Two gear pinions in a robot's wrist run in bearings deep inside long bores. The nut that clamps each bearing pair sits near the bore's mouth, where its thread can be cut, and something must pass its push down the bore.

Datum: the rear face of the bearing's outer ring, 32 mm outside, on which you may press anywhere beyond 25 mm diameter. The nut's nose, 31.5 outside and 26 inside, stops 136 mm from it. The first 4 mm of the bore are 32 mm wide, the rest 34.5. A lock nut of 22 mm and a 16 mm shaft turn inside. Gear thrust reaches 3.2 kN and must not squash the part by more than 0.05 mm. It works in oil. Two per robot, so 400 a year.

A plain tube does this, and the right one can be bought drawn: 6061, 31.75 mm outside and 25.4 mm inside. I only face it square to 136 mm and chamfer the ends by 0.3 mm.

The outside enters the 32 mm seat with 0.12 mm to spare all round, so the tube arrives centred on the bearing ring. The bore clears the turning lock nut by 1.7 mm.

The ring of metal is π/4 × (31.75² − 25.4²) = 285 mm². At 3.2 kN that means 11 MPa, and 3200 × 136 / (285 × 69 000) = 0.02 mm of shortening, less than half of what is allowed. Steel would be three times stiffer, but there is no need for it. Square ends matter more, because a skewed face would tilt the bearing's ring.

CAD program (CadQuery, mm):

```python
"""Pinion spacer."""

import cadquery as cq

SPACER_LONG = 136  # a tube brings each wrist pinion's ring nut up to the mouth of its bore
OUTSIDE = 31.75
INSIDE = 25.4
EDGE = 0.3

result = (
    cq.Workplane("XY")
    .circle(OUTSIDE / 2)
    .circle(INSIDE / 2)
    .extrude(SPACER_LONG)
    .faces("<Z or >Z")
    .edges()
    .chamfer(EDGE)
)
```
